- Holds a 400 W servo beside a robot's forearm drive, lets its belt be fitted and tensioned, and carries off the motor's heat.
- Datum: motor axis and flange face.
- Motor: 60 mm square, 50 mm pilot, four M4 on a 70 mm circle, mass 1.6 kg.
- Support: a machined shelf face parallel to the axis and 10.9 mm off it, from 48 to 94 mm below the axis in the working position.
- In the shelf: two M6 threads, 64 mm below the axis, 12 and 34 mm behind the flange face. Midway between them a keyway, 10 mm wide and 3 mm deep, runs towards the axis.
- The motor must move 9 mm down to free the belt and 3 mm up to tension it.
- An 8 mm wide belt must pass between the bracket and a pulley whose end is 17.5 mm ahead of the flange face.
- Belt pull up to 200 N.
- 400 a year.

Heat and belt pull both leave through the shelf, so the bracket is one solid piece of 6061-T6, milled from a block. That conducts well and has no joint between the motor's seat and the foot.

The motor's wall is 7 mm thick. This leaves 10.5 mm to the pulley, enough for the 8 mm belt to slip through with the motor in place. The wall is bored for the 50 mm pilot and tapped M4 right through.

The foot is 48 mm long, 51 mm wide and 19 mm thick, and reaches 44 mm back beside the motor for a large contact face. Two slots for M6 screws give the 12 mm of travel. A tongue, 9.97 mm wide and 2.5 mm high, slides in the keyway. Without it the belt's pull could turn the bracket on its slots while the screws are loose, and the pulleys would no longer be parallel.

CAD program (CadQuery, mm):

```python
"""Motor bracket. The motor sits on the wall, z = 0; the solid foot leads its heat into the shelf, and its slots set the belt's tension.
The tongue slides in the shelf's keyway. The origin is on the motor's axis: z points along the shaft, y points down, and the shelf's face is at x = -10.9"""

import math
import cadquery as cq

ELBOW_OFFSET = 70
FIT = 0.03
LEAD_IN = 0.5
CLEAR = {3: 3.4, 4: 4.5, 5: 5.5, 6: 6.6, 8: 9, 10: 11, 12: 13.5, 16: 18}
SERVO_PILOT, SERVO_PCD, SERVO_SCREW = 50, 70, 4
MOTOR_4_FACE, MOTOR_4_RISE, BRACKET_TRAVEL = -112, 40, (-9, 3)
SHELF_FACE = -58
SHELF_X = (-100, -78)
SHELF_Z = 46
TONGUE = 10
TONGUE_HEIGHT = 2.5
BRACKET_HALF, BRACKET_WALL, BRACKET_FOOT = 30, 7, (32, 80, 44)  # the foot: from, to, and how far it reaches under the motor
BELT_PITCH = 5
PULLEY_TEETH, HOLLOW_TEETH = 24, 36
BELT_4 = 275


def pitch_r(teeth):
    return teeth * BELT_PITCH / math.tau


def centres(belt, small, large):
    run = belt - (small + large) * BELT_PITCH / 2
    return (run + math.sqrt(run**2 - 8 * (pitch_r(large) - pitch_r(small)) ** 2)) / 4


MOTOR_4_Y = -math.sqrt(centres(BELT_4, PULLEY_TEETH, HOLLOW_TEETH) ** 2 - MOTOR_4_RISE**2)
BRACKET_SEAT = SHELF_FACE - MOTOR_4_Y  # the foot's face against the shelf, from the motor's axis
BRACKET_SLOTS = [(ELBOW_OFFSET + MOTOR_4_RISE - SHELF_Z + sum(BRACKET_TRAVEL) / 2, MOTOR_4_FACE - x) for x in SHELF_X]
TONGUE_AT = MOTOR_4_FACE - sum(SHELF_X) / 2

half, (start, end, reach), seat = BRACKET_HALF, BRACKET_FOOT, BRACKET_SEAT

# The wall, with the pilot's bore and its lead-in on the motor's side
wall = (
    cq.Workplane("XY")
    .moveTo(0, (start - half) / 2)
    .rect(2 * half, start + half)
    .moveTo(0, 0)
    .circle(SERVO_PILOT / 2)
    .extrude(BRACKET_WALL)
    .faces("<Z")
    .edges("%CIRCLE")
    .chamfer(LEAD_IN)
)

foot = (
    cq.Workplane("XY")
    .box(seat + half, end - start, reach + BRACKET_WALL, centered=False)
    .translate((-half, start, -reach))
)

tongue = (
    cq.Workplane("XY")
    .box(TONGUE_HEIGHT, end - start, TONGUE - FIT, centered=False)
    .translate((seat, start, TONGUE_AT - (TONGUE - FIT) / 2))
)

slots = (
    cq.Workplane("YZ", origin=(seat, 0, 0))
    .pushPoints(BRACKET_SLOTS)
    .slot2D(BRACKET_TRAVEL[1] - BRACKET_TRAVEL[0] + CLEAR[6], CLEAR[6])
    .extrude(-half - seat)
)

# Threads are drawn at their major diameter
taps = (
    cq.Workplane("XY")
    .polarArray(SERVO_PCD / 2, 45, 360, 4)
    .circle(SERVO_SCREW / 2)
    .extrude(BRACKET_WALL)
)

result = wall.union(foot).union(tongue).cut(slots).cut(taps)
```
